- The spine of a waitress-shaped serving robot. It joins the base to the shoulders and carries the trays' whole load.
- Datum: centre of its lower end, on a 124 mm square steel foot plate.
- A steel shoulder clamp, 84 mm wide and 41 mm deep, sits on its top, 861.6 mm up.
- A steel plate surrounds it with its top at 682 mm. A 1.5 mm steel panel, 186 mm wide, lies flat on its rear face from 216 to 526 mm.
- Load: 15 N m forward from the food, and 70 N m more when a guest presses on a tray's front edge with 150 N.
- The trays' front edge, 466 mm ahead, may sink at most 5 mm from bending here.
- Leads run up beside it through an opening 110 × 96 mm.
- Dry, indoors. 200 a year.

Stiffness decides this one. The load is a couple, so the moment is the same all the way up. I try square tube, 31.75 mm with a 2 mm wall, whose second moment of area is about 33,000 mm⁴. Under 85 N m it tilts 85,000 × 862 / (210,000 × 33,000) = 0.0106 rad, and the tray's edge sinks 4.9 mm, just inside the 5 mm allowed. The stress is only about 41 MPa.

A round tube of the same size and wall has only about 20,800 mm⁴, and the edge would sink 7.8 mm. The panel also wants a flat face to lie on, and flat sides keep the surrounding plate from turning while it is welded. The size also leaves room in the opening for leads on the outside, where they can be tied and replaced.

Steel because its neighbours are steel and everything can be welded. The part itself is one square cut at each end, 861.6 mm apart, with no holes to weaken it.

CAD program (build123d, mm):

```python
"""Mast, drawn where it stands in the robot: z = 0 is the floor, and its lower end, the brief's datum, is at z = 288.78."""

from build123d import *

CHASSIS_T = 6.35
DECK_T = 3.04
SHOULDER = Vector(170, 0, 1174)
BLOCK_H = 38.1
BLOCK_TOP = 14.5
CHASSIS_Z = 70
CHASSIS_TOP = CHASSIS_Z + CHASSIS_T
PILLAR_L = 100
MIDDLE_Z = CHASSIS_TOP + PILLAR_L
MIDDLE_TOP = MIDDLE_Z + DECK_T
TOP_Z = MIDDLE_TOP + PILLAR_L
TOP_TOP = TOP_Z + DECK_T
MAST_W = 31.75
MAST_WALL = 2
MAST_Z = (TOP_TOP + CHASSIS_T, SHOULDER.Z + BLOCK_TOP - BLOCK_H)

with BuildPart() as mast:
    with BuildSketch(Plane.XY.offset(MAST_Z[0])):
        RectangleRounded(MAST_W, MAST_W, 2 * MAST_WALL)
        RectangleRounded(MAST_W - 2 * MAST_WALL, MAST_W - 2 * MAST_WALL, MAST_WALL, mode=Mode.SUBTRACT)
    extrude(amount=MAST_Z[1] - MAST_Z[0])

result = mast.part
```
